- Toothed half of thinning scissors. Hair on its tooth tips is cut and hair between them is spared; 45 to 65% should be cut, without visible steps.
- Datum: pivot at x = y = 0, inner face z = 0, tip toward -x, teeth toward +y.
- Turns on a 3.15 mm shank, in a 2.0 mm space between the opposing blade and a 7 mm washer.
- Opposing edge when shut: from (-65.2, -0.2) to (-11.6, 1.0), then a notch back to y = 2.3 at x = -9.4. Spared hair needs 0.8 mm beyond it.
- That edge can arrive 0.05 mm too high and must not strike a tooth.
- Plastic handle, 6.2 mm thick, centred on z = 0: starts at x = 29.2 (y = 1.7 to 9.0), spans y = 4.9 to 14.0 at x = 57.
- 41 N toward -y at x = -61; 1.64 N·m at the handle's mouth.
- Narrow gaps cannot be ground.
- Water and disinfectant; 50,000 a year.

Teeth 1.1 mm wide at 2 mm pitch put 55% of the hair on the tips. The 0.9 mm slots are too narrow to punch in 2.5 mm strip, so they are sawn into drilled 1 mm holes while the stainless 420 is soft. The round ends also avoid sharp corners where cracks would start.

Full slots end at y = -1.3, at least 1.1 mm beyond the opposing edge. At the third slot the spine is 4.3 mm deep: 41 N x 47 mm / 5.1 mm³ = 380 MPa, before the local peak at the hole. Hardened 420 yields at about 1,400 MPa.

Each tip has a shallow V that holds the hair. A 25 degree ramp on the inner face lifts the V's horns 0.064 mm, enough for an edge that arrives 0.05 mm high. The tips are honed at 45 degrees.

The blade is drawn sprung straight, as it works. Made flat, it has no spring to press its teeth on the opposing edge, which takes 3 N or more at each tooth. So after sawing, while still soft, it is pressed to a bow toward -z that stays when the press lets go: radius 5,000 mm from x = 12 to -30, then 1,400 mm from x = -33 to -62. Once hardened, it is held straight to be ground and honed, and springs back when released; its bow is checked then. When free, it stands about 0.75 mm below the line of the shank at x = -62. The opposing blade is bowed likewise, toward this one.

The 3.2 mm bore gives 0.05 mm of play. The tang is stepped into the handle's middle, notched and flared to grip the plastic.

The part in FreeCAD (millimetres):

```python
"""Comb blade, drawn sprung straight, as it is ground and as it works. BOW gives its shape when free."""

import FreeCAD as App
import Part
from FreeCAD import Vector
from math import cos, radians, sin, tan

BLADE_T, STRIP_T = 2, 2.5  # the tang keeps the strip's thickness
TIP_X = -65.2
HALF_WIDTH = 6  # at the pivot
FRONT_ANGLE, BACK_ANGLE = 4, 1.7  # the front is the line of the tooth tips, which runs on into the shank
TAPER_X, TAPER_ANGLE = -16, 0.8  # the outer face falls toward the tip
LAND = 0.6  # thickness that the broad bevel leaves at the edge
BOW = [(12, -30, 5000), (-33, -62, 1400)]  # toward -z: from x, to x and radius, when free; pressed in before hardening
GROUND_X = 31  # the inner face is ground to here
CRANK_X, CRANK_ANGLE, CRANK_R = 32, 10, 4  # the tang steps over into the middle of the handle
COMB_BEVEL_ANGLE = 8
COMB_EDGE_ANGLE = 45  # the honed tooth tips
HEEL_R, HEEL_FILLET, HEEL_LEAN = 7, 1, 17  # the curved end of the broad bevel
HEEL_X, HEEL_INSET = -16, 4.1  # its centre: along the blade, and in from the tooth tips
SLOTS, SLOT_PITCH, SLOT_W = 28, 2, 0.9
ROOT_D = 1  # each slot ends in a drilled hole, where a square corner would start a crack
SLOT_X = -10  # the slot next to the pivot
ROOT_Y, SHORT_ROOTS_Y = -1.3, [1.3, -0.2]  # the two slots in the heel are shorter
GROOVE_ANGLE = 20  # flanks of the V that holds hair on each tooth tip
LEAD_ANGLE = 25  # the horns of each V are ramped on the inner face, so that the plain edge rides onto the tooth
BORE_D = 3.2
STOP_X = 88.5


def front_y(x):
    return HALF_WIDTH + x * tan(radians(FRONT_ANGLE))


def back_y(x):
    return -HALF_WIDTH - x * tan(radians(BACK_ANGLE))


X_AXIS, Z_AXIS = Vector(1, 0, 0), Vector(0, 0, 1)
SHANK = [(11.6, back_y(11.6), 2), (18, 1, 22),
         (45, 5.1, 3), (48.5, 6.9, 2.5), (51.5, 5.9, 2), (57, 6.6, 1.5), (56, 12.3, 1.5), (46, 10.1, 20),
         (30, front_y(30), 20)]  # the tang is flared, and notched where the moment is low, to key it into the plastic
COMB_OUTLINE = [(TIP_X, -3.6, 2.8), (-54, back_y(-54), 60), *SHANK, (TIP_X, front_y(TIP_X), 0)]
CRANK_END_X = CRANK_X + BLADE_T / 2 / tan(radians(CRANK_ANGLE))
MIDDLE = [(TIP_X - 1, BLADE_T / 2), (CRANK_X, BLADE_T / 2), (CRANK_END_X, 0), (STOP_X, 0)]  # of the strip, as (x, z)
COMB_BEVEL = App.Placement(
    Vector(HEEL_X, front_y(HEEL_X), LAND),
    App.Rotation(Z_AXIS, FRONT_ANGLE) * App.Rotation(X_AXIS, -COMB_BEVEL_ANGLE),
)
HEEL = COMB_BEVEL * App.Placement(Vector(0, -HEEL_INSET, 0), App.Rotation(Z_AXIS, -HEEL_LEAN))
ROOTS_Y = SHORT_ROOTS_Y + [ROOT_Y] * (SLOTS - len(SHORT_ROOTS_Y))
SLOT_ROOTS = [(SLOT_X - k * SLOT_PITCH, y + ROOT_D / 2) for k, y in enumerate(ROOTS_Y)]  # the holes' centres
CREST, VALLEY = (width / 2 * tan(radians(GROOVE_ANGLE)) for width in (SLOT_W, SLOT_W - SLOT_PITCH))
HALF_PITCHES = [SLOT_X - k * SLOT_PITCH / 2 for k in range(2 * SLOTS + 1)]
COMB_EDGE = [(x, front_y(x) + (VALLEY if k % 2 else CREST)) for k, x in enumerate(HALF_PITCHES)]
LEAD_IN = App.Placement(
    Vector(SLOT_X, front_y(SLOT_X) + VALLEY, 0),
    App.Rotation(Z_AXIS, FRONT_ANGLE) * App.Rotation(X_AXIS, LEAD_ANGLE),
)


def rounded(corners):
    """A closed outline through corners given as (x, y, radius)."""
    points = [Vector(x, y, 0) for x, y, _ in corners]
    arcs = []
    for k, corner in enumerate(points):
        radius = corners[k][2]
        back = (points[k - 1] - corner).normalize()
        ahead = (points[(k + 1) % len(points)] - corner).normalize()
        half = back.getAngle(ahead) / 2
        start = corner + back * (radius / tan(half))
        middle = corner + (back + ahead).normalize() * (radius / sin(half) - radius)
        end = corner + ahead * (radius / tan(half))
        arcs.append((start, middle, end))

    edges = []
    for k, (start, middle, end) in enumerate(arcs):
        edges.append(Part.makeLine(arcs[k - 1][2], start))
        if corners[k][2]:
            edges.append(Part.Arc(start, middle, end).toShape())
    return Part.Face(Part.Wire(edges))


def blade(outline, edge, edge_angle):
    """The cranked blank, its ground faces, the taper and the honed edge."""
    dz = STRIP_T / 2
    dx = dz * tan(radians(CRANK_ANGLE / 2))
    outer_r = CRANK_R + STRIP_T
    top = [(x + dx, z + dz, r) for (x, z), r in zip(MIDDLE, (0, outer_r, CRANK_R, 0))]
    bottom = [(x - dx, z - dz, r) for (x, z), r in zip(MIDDLE, (0, CRANK_R, outer_r, 0))]
    profile = rounded(top + bottom[::-1]).rotated(Vector(0, 0, 0), X_AXIS, 90)
    strip = profile.translated(Vector(0, -3 * HALF_WIDTH, 0)).extrude(Vector(0, 6 * HALF_WIDTH, 0))

    end_x = TIP_X - 1
    ground_profile = [
        (end_x, 0), (GROUND_X, 0), (GROUND_X, -STRIP_T), (STOP_X, -STRIP_T), (STOP_X, BLADE_T),
        (TAPER_X, BLADE_T), (end_x, BLADE_T + (end_x - TAPER_X) * tan(radians(TAPER_ANGLE))),
        (end_x, 0),
    ]
    ground = Part.Face(
        Part.makePolygon([Vector(x, -3 * HALF_WIDTH, z) for x, z in ground_profile])
    ).extrude(Vector(0, 6 * HALF_WIDTH, 0))

    slope = Vector(0, -cos(radians(edge_angle)), sin(radians(edge_angle)))
    beyond_edge = Part.makePolygon(
        [Vector(x, y, 0) for x, y in
         [*edge, (edge[-1][0], 2 * HALF_WIDTH), (edge[0][0], 2 * HALF_WIDTH), edge[0]]]
    )
    honing = Part.Face(beyond_edge).extrude(slope * (2 * BLADE_T))

    blank = rounded(outline).translated(Vector(0, 0, -STRIP_T)).extrude(Vector(0, 0, 2 * STRIP_T))
    return strip.common(blank).common(ground).cut(honing)


heel_outline = Part.Wire([
    Part.Arc(Vector(-HEEL_R, 0, 0), Vector(0, -HEEL_R, 0), Vector(HEEL_R, 0, 0)).toShape(),
    Part.makeLine(Vector(HEEL_R, 0, 0), Vector(HEEL_R, 2 * HEEL_R, 0)),
    Part.Arc(Vector(HEEL_R, 2 * HEEL_R, 0), Vector(0, 3 * HEEL_R, 0), Vector(-HEEL_R, 2 * HEEL_R, 0)).toShape(),
    Part.makeLine(Vector(-HEEL_R, 2 * HEEL_R, 0), Vector(-HEEL_R, 0, 0)),
])
heel = Part.Face(heel_outline).extrude(Vector(0, 0, 2 * BLADE_T))
heel = heel.makeFillet(HEEL_FILLET, [e for e in heel.Edges if e.BoundBox.ZMax < HEEL_FILLET])
heel.Placement = HEEL

bevel = Part.makeBox(-TIP_X, 4 * HALF_WIDTH, 2 * BLADE_T, Vector(TIP_X, -2 * HALF_WIDTH, 0))
bevel.Placement = COMB_BEVEL

slots = [
    Part.makeBox(SLOT_W, 2 * HALF_WIDTH, BLADE_T, Vector(x - SLOT_W / 2, y, 0))
    for x, y in SLOT_ROOTS
]
roots = [Part.makeCylinder(ROOT_D / 2, BLADE_T, Vector(x, y, 0)) for x, y in SLOT_ROOTS]

lead_in = Part.makeBox(-TIP_X, HALF_WIDTH, BLADE_T, Vector(TIP_X, -HALF_WIDTH / 2, -BLADE_T))
lead_in.Placement = LEAD_IN

bore = Part.makeCylinder(BORE_D / 2, 2 * STRIP_T, Vector(0, 0, -STRIP_T))

result = (
    blade(COMB_OUTLINE, COMB_EDGE, COMB_EDGE_ANGLE)
    .cut(bevel)
    .cut(heel)
    .cut(slots)
    .cut(roots)
    .cut(lead_in)
    .cut(bore)
    .removeSplitter()
)
Part.show(result)
```
